Design the upright cheek for the right edge of a model vehicle's front flap. The flap is 1 mm sheet with a slanted straight edge about 40 mm long. Measured from that edge's rear corner, four 2.2 mm holes lie 5.5, 15.5, 25.5 and 35.5 mm along it, 5.9 mm in from the edge at the rear and 5.6 mm at the front, for M2 screws and nuts. The flap folds upward about 41 mm from the corner, so nothing may lie flat on it beyond there. The cheek carries no steady load, but it takes knocks when a 5.5 kg vehicle meets a wall at 0.55 m/s, outdoors in dust. It should look light and slotted. We need 100 a year.

A cheek that gets knocked should dent rather than crack, and should need no paint, so it is 1 mm stainless 304, laser-cut with one fold.

The foot is 40 mm long and stops short of the flap's own fold. Its four 2.2 mm holes match the flap, 5 mm from the bend line. The wall folds up 78°, so it leans 12° outward, and stands about 20 mm high.

At the front the wall runs 7 mm past the foot. Its lower edge climbs there, which keeps it above the rising flap. The inside bend radius is 1 mm, equal to the thickness.

Four slots, each 3 mm wide, lighten the wall. They shorten from 10 to 3.4 mm toward the front, where the wall gets lower. There is also one 1.5 mm hole near the rear.

The part in CadQuery (millimetres):

```python
"""Right ear: the cheek on the flap's right edge.

The origin is on the bend line, at the foot's underside: 0.4 mm forward of the rear corner
of the flap's slanted edge and 0.9 mm in from that edge. x runs forward along the bend,
y inward over the flap, z up.
"""

import math
import cadquery as cq

CLEAR = {1.6: 1.8, 2: 2.2, 2.5: 2.8, 3: 3.3, 4: 4.1}  # screw holes


def k_factor(thick, radius):
    return 0.38 if radius <= thick else 0.43 if radius <= 3 * thick else 0.5


def allowance(thick, radius, angle):
    return math.radians(abs(angle)) * (radius + k_factor(thick, radius) * thick)


FLAP_T = 1
EAR_LONG, EAR_FOOT, EAR_FOLD, EAR_SCREWS, EAR_SCREW_IN = 40, 8, 78, (5, 15, 25, 35), 5
EAR = [(-1, 0), (EAR_LONG, 0), (EAR_LONG, 2), (EAR_LONG + 6, 10.5), (-1, 20), (-6, 19)]
EAR_SLOTS, EAR_SLOT_LEAN, EAR_HOLE = [((13, 10), 10), ((21, 9.3), 9), ((29, 8.6), 7), ((37, 8), 3.4)], 62, (3, 7)

rear, front = EAR[0][0], EAR_LONG - 1
half = allowance(FLAP_T, FLAP_T, EAR_FOLD) / 2
axis = 2 * FLAP_T  # height of the bend's axis: thickness plus inside radius

# The foot, flat on the flap
foot = (
    cq.Workplane("XY", origin=(rear, half, 0))
    .rect(front - rear, EAR_FOOT - half, centered=False)
    .extrude(FLAP_T)
    .edges("|Z and >Y")
    .fillet(1)
    .faces(">Z")
    .workplane(origin=(0, 0, 0))
    .pushPoints([(x, EAR_SCREW_IN) for x in EAR_SCREWS])
    .hole(CLEAR[2])
)

# The bend
bend = (
    cq.Workplane("XZ", origin=(0, half, 0))
    .moveTo(rear, 0)
    .lineTo(front, 0)
    .lineTo(front, FLAP_T)
    .lineTo(rear, FLAP_T)
    .close()
    .revolve(EAR_FOLD, (0, axis), (-1, axis))
)

# The cheek, drawn in the flat and then folded up
cheek = (
    cq.Workplane("XY")
    .polyline([(rear, -half), (front, -half), (front, -2), *[(x, -y) for x, y in EAR[3:]], (rear, -2)])
    .close()
    .extrude(FLAP_T)
    .edges("|Z")
    .edges(">X or <X or <Y")
    .fillet(0.8)
    .faces(">Z")
    .workplane(origin=(0, 0, 0))
    .pushPoints([(EAR_HOLE[0], -EAR_HOLE[1])])
    .hole(1.5)
)
for (x, y), length in EAR_SLOTS:
    cheek = cheek.cut(cq.Workplane("XY").center(x, -y).slot2D(length, 3, -EAR_SLOT_LEAN).extrude(FLAP_T))
cheek = cheek.translate((0, 2 * half, 0)).rotate((0, half, axis), (1, half, axis), -EAR_FOLD)

result = foot.union(bend).union(cheek)
```
